This is the turning half of the slewing bearing between an AGV's steered wheel and its chassis, and it must carry 7,850 N straight down plus 410 N m of tilt. Measured from the steering axis and up from the plate it stands on, a fork spigot of 99.97 mm reaches 6 mm into it, eight M8 screws on a 126 mm circle and a 6 mm dowel midway between two of them tie it down, 36 balls of 10 mm run on a 154 mm circle at 22 mm in an outer ring of 156 mm bore, two seal lips wipe a 144 mm diameter at 9 and 35 mm, and a flat star-shaped cover lies on top on four M5 screws on a 120 mm circle. The balls go in once the rings are nested and need grease later; we make 500 a year.

The track decides the material. The worst ball carries (7,850/36 + 4 × 410/(0.154 × 36))/sin 45° = 730 N, so I use 42CrMo4, turned from a ring blank, with the raceway induction hardened and ground. The track is a gothic arch of 5.3 mm radius, which each ball touches at about 45°, so one row takes load up, down and in tilt.

The middle band is 152 mm across and clears the outer ring by 2 mm. Both ends step down to 144 mm for the seals. At 36 mm high, the ring just covers the upper lip.

An 11 mm radial hole from the bore lets the balls in, and a 3.99 mm cross hole takes a pressed pin for its plug. Opposite it, an M6 thread and a 3 mm channel bring grease to the track. The M8 heads sink 9 mm, 1 mm more than their height, so none stands above the top face; the cover's four arms pass between them.

CAD program (CadQuery, mm):

```python
"""Inner ring."""

import cadquery as cq
from math import cos, radians, sin, sqrt, tan

PLATE_Z, PLATE_T = 213, 8  # steering plate: underside, thickness
PLATE_TOP = PLATE_Z + PLATE_T
EDGE = 0.5  # chamfer of turned edges
EDGE_BREAK = 0.3  # a chamfer mill takes it off the rims of the M8 counterbores
PIN_PLAY = 0.2  # goes on a drilled hole that a dowel only clocks or keeps
PITCH = {2: 0.4, 3: 0.5, 4: 0.7, 5: 0.8, 6: 1, 8: 1.25}  # ISO coarse threads
CLEAR = {2: 2.4, 3: 3.4, 4: 4.5, 5: 5.5, 6: 6.6, 8: 9}  # ISO 273 medium
COUNTERBORE = {4: 8, 5: 10, 6: 11, 8: 14}
DRILL_POINT = 140
BALL_D, BALL_R, BALL_Z = 10, 77, 243
RACE_R, RACE_PLAY = 5.3, 0.03  # gothic arch, four-point contact
RACE_OFFSET = (RACE_R - BALL_D / 2 - RACE_PLAY) / sqrt(2)
INNER_H = 36
INNER_D = 152
INNER_BORE = 100
BORE_EDGE = 1
SEAL_TRACK_D = 144
LAND_BOTTOM, LAND_TOP = 12.5, 31.5
RING_SCREW_R, RING_SCREWS, RING_SCREW_SINK = 63, 8, 9
DOWEL_AT = 135
DOWEL_D = 6
PLUG_AT = 45
PLUG_D = 11
PLUG_PIN_R = 58
PLUG_PIN = (4, 24)
PLUG_PIN_HOLE = PLUG_PIN[0] - 0.01  # honed, a press fit on the hardened m6 pin
NIPPLE_AT, NIPPLE_DEPTH, GREASE_D = 225, 8, 3  # greased from above with the star cover off
STAR_R = 60
STAR_SCREWS = 4
STAR_TAP = 11


def polar(r, angle):
    return r * cos(radians(angle)), r * sin(radians(angle))


def drilled(d, depth):
    """A blind hole down from z = 0, with the drill's point."""
    tip = depth + d / 2 / tan(radians(DRILL_POINT / 2))
    return (
        cq.Workplane("XZ")
        .polyline([(0, 0), (0, -tip), (d / 2, -depth), (d / 2, 0)])
        .close()
        .revolve(360, (0, 0, 0), (0, 1, 0))
    )


def tapped(d, depth):
    """A tapped hole down from z = 0; the drill goes two and a half pitches deeper."""
    thread = cq.Workplane("XY").circle(d / 2).extrude(-depth)
    return drilled(tap_drill(d), depth + 2.5 * PITCH[d]).union(thread)


def tap_drill(d):
    return round(d - PITCH[d] + 0.01, 1)


def radial(hole, angle, r, z):
    """Lays a hole on its side, to run outward from radius r."""
    return (
        hole.rotate((0, 0, 0), (0, 1, 0), -90)
        .translate((r, 0, z))
        .rotate((0, 0, 0), (0, 0, 1), angle)
    )


race_z = BALL_Z - PLATE_TOP

# Half section of the gothic-arch raceway
race_x = BALL_R + RACE_OFFSET
race_half = sqrt(RACE_R**2 - RACE_OFFSET**2)
race_rise = RACE_R - RACE_OFFSET
race = (
    cq.Workplane("XZ")
    .moveTo(race_x - race_half, race_z)
    .threePointArc((race_x, race_z + race_rise), (race_x + race_half, race_z))
    .threePointArc((race_x, race_z - race_rise), (race_x - race_half, race_z))
    .close()
    .revolve(360, (0, 0, 0), (0, 1, 0))
)

track_r, land_r, bore_r = SEAL_TRACK_D / 2, INNER_D / 2, INNER_BORE / 2
ring = (
    cq.Workplane("XZ")
    .polyline(
        [
            (track_r - EDGE, 0),
            (track_r, EDGE),
            (track_r, LAND_BOTTOM),
            (land_r - EDGE, LAND_BOTTOM),
            (land_r, LAND_BOTTOM + EDGE),
            (land_r, LAND_TOP - EDGE),
            (land_r - EDGE, LAND_TOP),
            (track_r, LAND_TOP),
            (track_r, INNER_H - EDGE),
            (track_r - EDGE, INNER_H),
            (bore_r + BORE_EDGE, INNER_H),
            (bore_r, INNER_H - BORE_EDGE),
            (bore_r, BORE_EDGE),
            (bore_r + BORE_EDGE, 0),
        ]
    )
    .close()
    .revolve(360, (0, 0, 0), (0, 1, 0))
    .cut(race)
)

# Ring screws, dowel and plug pin, from the top
ring = (
    ring.faces(">Z")
    .workplane(origin=(0, 0, 0))
    .polarArray(RING_SCREW_R, 22.5, 360, RING_SCREWS)
    .cboreHole(CLEAR[8], COUNTERBORE[8], RING_SCREW_SINK)
    .polarArray(RING_SCREW_R, 22.5, 360, RING_SCREWS)
    .cskHole(COUNTERBORE[8], COUNTERBORE[8] + 2 * EDGE_BREAK, 90, RING_SCREW_SINK / 2)
    .pushPoints([polar(RING_SCREW_R, DOWEL_AT)])
    .hole(DOWEL_D + PIN_PLAY)
    .pushPoints([polar(PLUG_PIN_R, PLUG_AT)])
    .hole(PLUG_PIN_HOLE)
)

star_hole = tapped(5, STAR_TAP).val()
star_holes = (
    cq.Workplane("XY", origin=(0, 0, INNER_H))
    .polarArray(STAR_R, 0, 360, STAR_SCREWS)
    .eachpoint(lambda loc: star_hole.moved(loc), True)
)
ring = ring.cut(star_holes)

# Ball plug and grease nipple, from the bore
ring = (
    ring.cut(radial(drilled(PLUG_D, 30), PLUG_AT, bore_r - 1, race_z))
    .cut(radial(tapped(6, NIPPLE_DEPTH), NIPPLE_AT, bore_r - 1, race_z))
    .cut(radial(drilled(GREASE_D, 28), NIPPLE_AT, bore_r - 1, race_z))
)

result = ring
```
